Two rails run lengthwise under the lifting deck of a 1,000 kg carrier robot. They join the deck to its lifting gear and carry the seam round a removable centre panel.

Datum: middle of the rail, underside of the deck; x along it, y outward from the robot's centre.
- Fixed deck plate: its edge is at y = 6.5. The removable panel ends at y = 6, and both need support.
- Panel screws: M4, at x = ±277 and ±520, y = -12. There is no access from below.
- Lift plates: 90 mm wide, at x = ±365, 38.1 mm below the deck. Each rests on rubber cushions along its middle, and can tilt.
- Cross members: 50.8 mm wide; inner side at x = ±277 and ±520, outer side at 0, ±365 and ±520.
- End skirts: inner faces at x = ±551.
- Load: a rack's foot stands on the deck at x = ±575, past each end of the rail, and loads it with up to 3.3 kN.
- 300 a year, welded in.

The rail overhangs its lift plates, so bending sets the section. A plate tilts on its cushions, so the lever runs from its middle at x = 365 to the foot: 210 mm, and 3.3 kN gives 693 N m. With both ends loaded, the rail bears this all the way between the plates. Box section 50.8 x 38.1 with a 3.2 mm wall has about 5,680 mm³, and 5,160 mm³ at the rivet nuts' holes at x = ±277, so it sees up to 134 MPa, without counting the deck plate's help. S235 is enough.

Box section also resists twist and gives flat faces for the welded cross members. It is bought as stock and only sawn, to 1,092 mm, which leaves 5 mm to each end skirt.

The 50.8 mm lies flat, so the top face reaches under both the fixed plate and the loose panel.

Four 6 mm holes with small countersinks, 12 mm inboard of the middle, take rivet nuts. These set from above and sit flush under the panel. They are drilled after welding, so that they line up across the deck.

The model, in build123d:

```python
"""Deck rail."""

from build123d import *

RIVET_NUT = (6, 7, 9)  # M4 with a reduced head: hole, head, length when set
BOTH = (1, -1)
HATCH_SCREW_XS, HATCH_SCREW_Y = (277, 520), 228
HATCH_SCREWS = [(s * x, y) for s in BOTH for x in HATCH_SCREW_XS for y in (-HATCH_SCREW_Y, 0, HATCH_SCREW_Y)]
TUBE_W = 50.8
TUBE_H = 38.1
RAIL_Y = 240
RAIL_L = 1092
TUBE_WAY = 14
TUBE_WAY_OFF = -30
TUBE_WAY_DOWN = 13
RAIL_WALL, RAIL_R = 3.2, 6  # wall, outside corner radius
length = RAIL_L
screws = [(x, y - RAIL_Y) for x, y in HATCH_SCREWS if y > 0]
way = False
wall = RAIL_WALL
r = RAIL_R

with BuildPart() as tube:
    with BuildSketch(Plane.YZ), Locations((0, -TUBE_H / 2)):
        RectangleRounded(TUBE_W, TUBE_H, r)
        RectangleRounded(TUBE_W - 2 * wall, TUBE_H - 2 * wall, r - wall, mode=Mode.SUBTRACT)
    extrude(amount=length / 2, both=True)
    for spot in screws:
        with Locations(spot):
            CounterSinkHole(RIVET_NUT[0] / 2, RIVET_NUT[1] / 2, 2 * wall, 90)
    if way:
        with Locations(Location((TUBE_WAY_OFF, 0, -TUBE_WAY_DOWN), (90, 0, 0))):
            Hole(TUBE_WAY / 2)

result = tube.part
```
